- Upper half of a round wheel housing that swivels under a toy and steers it.
- Datum: swivel axis Z crosses axle axis Y; X forward, mm.
- Well in the ABS body: 24.8 diameter at z 0, narrowing 12 degrees a side to a roof at z 10.1.
- Roof: central hole 3.7 diameter, z 10.1 to 14.5; two slots 2.4 wide on radius 8.5, z 10.1 to 11.3, end centres at 46.35 and 88.65 degrees, and opposite. Straight ahead is the far end; reverse is 45 degrees back.
- A 1.5 spindle turns on Z from z 2.5 up past 14.5; its gear fills z 2.5 to 5.5.
- Axle 1.5 x 19; tyres 15.4 diameter, hubs 3.4 wide, at y ±6.1; a gear hub needs y ±3.25.
- Lower half meets at z 0: spigots 4 x 0.8 at x ±8.3, 2 mm tapping screws through them.
- Bears 0.5 N of weight, 16 mN m against the stops.
- 100,000 a year.

Its trunnion, collar and bearings all slide on something, so it is moulded in acetal, which runs on both steel and ABS.

The cup is 24.2 mm across and follows the well's 12 degree taper, 0.3 mm clear all round. A 3.6 mm trunnion turns in the roof's hole over its full 4.4 mm. Its 1.6 mm bore runs on down into the cup, so the spindle gets a bearing 8.9 mm long. A 6 mm collar, 0.5 mm high, takes the weight close to the axis, where friction has little lever.

Two 2 mm lugs on radius 8.5 meet the ends of both slots together. That makes a couple, so play in the trunnion can't skew the straight position; at 16 mN m each lug sees about 1 N.

Inside, 1 mm walls at y ±3.3 bear the axle and place the gear hub, and outer blocks carry its ends. The roof clears the tyres by 0.7 mm. Sockets of 4.1 mm take the spigots, with pilot holes behind them.

The part in CadQuery (millimetres):

```python
"""Carrier top. Its long trunnion turns in the roof of the well, and is the spindle's lower bearing. Two opposite lugs meet their stops together, so its play can't skew it."""

import math
import cadquery as cq

DRAFT = 1.0
RIB_DRAFT = 0.6
WALL, RIB, PLAY = 1.2, 1.1, 0.1
CORNER_R, OUTER_R = WALL / 2, 1.5  # where a floor or a roof meets its walls, inside and outside
SCREW_L = 6
PILOT = 1.6
SHAFT_D = 1.5
GEAR_PLAY = 0.05  # radial play and end float of all that holds teeth in mesh
RUNNING = SHAFT_D + 2 * GEAR_PLAY
PINION_L = 3
AXLE_Z = 7.5
WELL_TOP = 17.6
GEAR_Z = 22.1
ROOF_Z = WELL_TOP + WALL
SPINDLE_Z = 10
AXLE_L = 19
CARRIER_D = 24.2
CARRIER_TAPER = 12
CARRIER_SCREW_X = 8.3
SPIGOT_D = 4
SPIGOT_H = 0.8
TRUNNION_D = 3.6
COLLAR_D = 6
CARRIER_TOP = 17.1
GATE_FLAT_X = CARRIER_D / 2 - 0.5  # a flat on the rim keeps the gates' vestiges clear of the well
BEARING_Y = 3.3
BEARING_W = 1
WHEEL_Y = 6.1
WHEEL_HUB_L = 3.4
LUG_R = 8.5
LUG_D = 2


def tan(degrees):
    return math.tan(math.radians(degrees))


def block(x0, x1, y0, y1, z0, z1, draft, r=0.0):
    """The rectangle at z1, growing toward z0 by the draft."""

    def section(grow):
        sketch = cq.Sketch().rect(abs(x1 - x0) + 2 * grow, abs(y1 - y0) + 2 * grow)
        return sketch.vertices().fillet(r + grow) if r else sketch

    return (
        cq.Workplane("XY", origin=((x0 + x1) / 2, (y0 + y1) / 2, z0))
        .placeSketch(section(tan(draft) * abs(z1 - z0)), section(0).moved(cq.Location((0, 0, z1 - z0))))
        .loft(ruled=True)
    )


def cone(z0, z1, r0, r1):
    return cq.Workplane(obj=cq.Solid.makeCone(r0, r1, z1 - z0, cq.Vector(0, 0, z0), cq.Vector(0, 0, 1)))


def bore(x, mouth, end, d, lead=0.3, draft=0.0):
    """A hole with a lead-in at its mouth."""
    return (
        cq.Workplane("XZ")
        .polyline([
            (0, mouth),
            (d / 2 + lead, mouth),
            (d / 2, mouth + lead),
            (d / 2 - tan(draft) * (end - mouth), end),
            (0, end),
        ])
        .close()
        .revolve(360, (0, 0, 0), (0, 1, 0))
        .translate((x, 0, 0))
    )


def pilot(x, mouth, end):
    """The cored hole for a tapping screw; it has its nominal size half way along the thread."""
    return bore(x, mouth, end, PILOT + tan(DRAFT) * (SCREW_L - WALL), draft=DRAFT)


top, neck, trunnion = CARRIER_TOP - AXLE_Z, SPINDLE_Z + PINION_L + PLAY - AXLE_Z, GEAR_Z - PLAY - AXLE_Z
outer, floor = WHEEL_Y + WHEEL_HUB_L / 2 + PLAY, top - WALL

# the hollow of the cup, less two bearing walls, two outer bearings and two bosses
hollow = cone(0, floor, CARRIER_D / 2 - RIB, CARRIER_D / 2 - RIB - tan(CARRIER_TAPER) * floor)
for s in (1, -1):
    hollow = (
        hollow
        .cut(block(-14, 14, s * BEARING_Y, s * (BEARING_Y + BEARING_W), floor, 0, RIB_DRAFT))
        .cut(block(-1.8, 1.8, s * outer, s * 14, floor, 0, RIB_DRAFT))
        .cut(block(s * (CARRIER_SCREW_X - 3.1), s * 16, -BEARING_Y - 0.5, BEARING_Y + 0.5, floor, 0, DRAFT, 3))
    )

# a cup from the axle's plane (z = 0) to top, with a flat for its gate
carrier = (
    cone(0, top, CARRIER_D / 2, CARRIER_D / 2 - tan(CARRIER_TAPER) * top)
    .faces(">Z").edges().fillet(OUTER_R)
    .cut(hollow)
)
carrier = (
    carrier.edges().filter(lambda e: abs(e.Center().z - floor) < 0.001).fillet(CORNER_R)
    .intersect(block(-14, GATE_FLAT_X - tan(DRAFT) * top, -14, 14, 0, top, DRAFT))
    .cut(cq.Workplane("XZ").circle(RUNNING / 2).extrude(AXLE_L / 2 + 0.3, both=True))
)

# the weight rests on this collar, which is greased
collar = cq.Workplane("XY", origin=(0, 0, top)).circle(COLLAR_D / 2).extrude(WELL_TOP - AXLE_Z - top)
pin = (
    cq.Workplane("XY", origin=(0, 0, top))
    .circle(TRUNNION_D / 2).extrude(trunnion - top)
    .faces(">Z").edges().chamfer(0.2)
)
lugs = (
    cq.Workplane("XY", origin=(0, 0, top - WALL / 2))
    .polarArray(LUG_R, 90, 360, 2)
    .circle(LUG_D / 2).extrude(ROOF_Z - PLAY - AXLE_Z - (top - WALL / 2))
    .faces(">Z").edges().chamfer(0.2)
)
carrier = (
    carrier
    .union(collar)
    .union(cone(neck, top, TRUNNION_D / 2, TRUNNION_D / 2 + tan(DRAFT) * (top - neck)))
    .union(pin)
    .union(lugs)
    .cut(bore(0, neck, trunnion, RUNNING, 0.2))
)
for x in (CARRIER_SCREW_X, -CARRIER_SCREW_X):
    carrier = carrier.cut(bore(x, 0, SPIGOT_H, SPIGOT_D + PLAY, 0.2)).cut(pilot(x, SPIGOT_H, top - WALL))

result = carrier
```
